1,000 a year. In a fork's air spring, a coil spring opposes the air near full extension. This part is the spring's lower seat.

It slides on a 12 mm anodised rod. The spring above is 19.5 mm outside, of 3 mm wire. Below is a rubber ring, 14.5 mm inside with a 3 mm cord, on the floor of a cup with a 20.3 mm bore. Near full extension the ring lifts the seat and loads it with up to 315 N. As the fork compresses, the cup leaves. The seat then slides as much as 22 mm down the rod and lands on a snap ring 13 mm across, which holds it against the spring's last 26 N.

The cup returns on every long stroke and must pick the seat up again cleanly. Any thickness is taken from the spring's room. There is a film of oil and grease, and noise is unwelcome.

The seat slides on an anodised rod and lands on steel, over and over, so it is turned from acetal. That runs quietly on the rod without scoring it.

Its hole is 12.2 mm, free on the rod but still small enough to catch the 13 mm snap ring: a 0.4 mm overlap for the spring's 26 N.

The outside is 19.5 mm, matching the spring and leaving 0.4 mm a side in the cup. A 0.5 mm chamfer on the lower edge guides the cup back over it.

Thickness is 4 mm. The rubber ring pushes on a 17.5 mm circle and the spring on a 16.5 mm one, so the load passes almost straight through and hardly bends the ring. Under the spring, 315 N on 156 mm² is only 2 MPa.

The model, in OpenSCAD:

```openscad
// Spacer.

$fn = 96;

SPRING_D = 19.5;
SPACER_L = 4;
SPACER_HOLE = 12.2;
CHAMFER = 0.5;

eps = 0.01;

module spacer() {
    difference() {
        union() {
            cylinder(h = CHAMFER, r1 = SPRING_D / 2 - CHAMFER, r2 = SPRING_D / 2);
            translate([0, 0, CHAMFER])
                cylinder(h = SPACER_L - CHAMFER, d = SPRING_D);
        }
        translate([0, 0, -eps])
            cylinder(h = SPACER_L + 2 * eps, d = SPACER_HOLE);
    }
}

spacer();
```
